A motor's encoder has its own shaft and bearings. This part turns it with the motor shaft, without backlash, though the two are slightly out of line.

- Motor shaft: 22 mm across, with a slot across its end. Encoder shaft: 10 mm across, its end 3.6 mm from the motor shaft's, with a slot at 90° to the first.
- Both slots are 3.00 ± 0.03 mm wide and 5 mm deep.
- The gap between the ends changes by up to 0.8 mm either way with tolerance and heat; the part must not push on the encoder.
- Torque: 30 N mm when the motor accelerates hardest, both ways.
- Up to 120 °C, greased at assembly.
- 5,000 a year.

Two crossed slots ask for a sliding cross: a 14 mm disc, 2 thick, with a tongue on each face at right angles. In the gap of 3.6 the disc has 0.8 of float at each face. The tongues are 4.2 high, so their tips clear the slots' floors by 0.8 even when the disc touches a shaft.

The difficulty is the slot's 0.06 of spread. A solid tongue that is never loose would be squeezed by up to 0.08 in 3, or 2.7% of strain, and glass-filled PPS breaks at about 1.5%. So a slit, 1 wide and 3.6 deep, parts each tongue into two leaves about 0.9 thick. They bear on small lands at their tips, 3.06 ± 0.01 over both. At the tightest each leaf bends 0.05. With a rigid root that gives at most 3 x 14,000 x 0.93 x 0.05 / (2 x 2.6²) = 144 MPa, against some 190.

The torque changes the force on each of four lands by 30 / 16 = 1.9 N, less than the roughly 5 N of the loosest fit when cold. At 120 °C PPS has about half its stiffness, which leaves some 2.5 N: still enough, but with little to spare for creep. PPS keeps its shape at 120 °C, though creep needs a life test. The cross is moulded with its slits, and only the lands are milled to size.

CAD program (CadQuery, mm):

```python
"""Coupling cross."""

import math
import cadquery as cq

CROSS_D, CROSS_T, CROSS_FLOAT = 14, 2, 0.8  # Oldham coupling; its float takes up the changes of the gap between the shafts' ends
DRIVE_SLOT_W, DRIVE_SLOT_DEPTH, TONGUE_L, TONGUE_LEAD = 3, 5, 12, 0.3
TONGUE_FIT, TONGUE_LAND, TONGUE_LAND_H, TONGUE_LAND_AT, TONGUE_RELIEF = 0.06, 1, 1, 4, 0.1
SLIT_W, SLIT_DEPTH, SLIT_CORNER, SLIT_DRAFT = 1, 3.6, 0.4, 0.5  # its width is that at the floor

TONGUE_W, TONGUE_H = DRIVE_SLOT_W + TONGUE_FIT, DRIVE_SLOT_DEPTH - CROSS_FLOAT
stock = 0

tip = CROSS_T / 2 + TONGUE_H
land_h = TONGUE_H if stock else TONGUE_LAND_H

tongue = (
    cq.Workplane("XY", origin=(0, 0, tip - TONGUE_H))
    .rect(TONGUE_L, TONGUE_W - 2 * TONGUE_RELIEF)
    .extrude(TONGUE_H)
    .faces(">Z").edges("|X").chamfer(TONGUE_LEAD - TONGUE_RELIEF)
)
lands = (
    cq.Workplane("XY", origin=(0, 0, tip - land_h))
    .pushPoints([(TONGUE_LAND_AT, 0), (-TONGUE_LAND_AT, 0)])
    .rect(TONGUE_LAND, TONGUE_W + 2 * stock)
    .extrude(land_h)
    .faces(">Z").edges("|X").chamfer(TONGUE_LEAD + stock)
)
slit_floor = SLIT_W / 2
slit_mouth = slit_floor + SLIT_DEPTH * math.tan(math.radians(SLIT_DRAFT))
slit = (
    cq.Workplane("YZ")
    .polyline([
        (-slit_floor, tip - SLIT_DEPTH),
        (slit_floor, tip - SLIT_DEPTH),
        (slit_mouth, tip),
        (-slit_mouth, tip),
    ])
    .close()
    .extrude(CROSS_D / 2, both=True)
    .faces("<Z").edges("|X").fillet(SLIT_CORNER)
)
tongue = tongue.union(lands).cut(slit)

# the lower tongue lies along Y
cross = (
    cq.Workplane("XY")
    .circle(CROSS_D / 2)
    .extrude(CROSS_T / 2, both=True)
    .union(tongue)
    .union(tongue.rotate((0, 0, 0), (1, 1, 0), 180))
)

result = cross
```
